The front rail of a small robot's frame is a folded sheet channel whose top flange is cut away over 117 mm at the middle. We need a piece beneath the flange that ties the two cut ends together.

The flange is 2.28 mm thick and 25.4 deep, with an inner bend radius of 2.28. A loose filler of the same thickness, 116 long, lies in the gap level with the flange and must be held too. Measured from the middle of the gap, the flange has 4.9 mm holes at ±87 and the filler at ±49, all 14 mm behind the rail's outer face.

Count on 450 N along the piece, which is the most the wheels can push. It works indoors. Two a year.

This is a flat tie, so a strip cut by laser from sheet does it. I use the flange's own gauge, 2.28 mm 5052-H32. Two layers make 4.56 mm, within the 4 to 6 mm grip of a common 4.8 mm blind rivet, and all four rivets are alike.

The width follows from the rail's bend. The flat underside of the flange starts 4.56 mm behind the outer face, and the holes lie at 14, so a strip 18 mm wide stops 0.4 mm short of the radius and lies flat.

At a hole 13.1 x 2.28 mm of metal is left, and 450 N pulls it to 15 MPa. The strip is 226 mm long, which leaves 26 mm beyond the outer holes. Its corners are rounded to 1.5 mm.

CAD program (CadQuery, mm):

```python
"""Bridge."""

import cadquery as cq

SKIN = 2.28
RIVET_HOLE = 4.9
BRIDGE_L, BRIDGE_XS = 226, (-87, -49, 49, 87)


def strip(length, width, xs, d, thick):
    return (
        cq.Workplane("XY")
        .rect(length, width)
        .extrude(thick)
        .edges("|Z")
        .fillet(1.5)
        .cut(
            cq.Workplane("XY")
            .pushPoints([(x, 0) for x in xs])
            .circle(d / 2)
            .extrude(thick)
        )
    )


result = strip(BRIDGE_L, 18, BRIDGE_XS, RIVET_HOLE, SKIN)
```
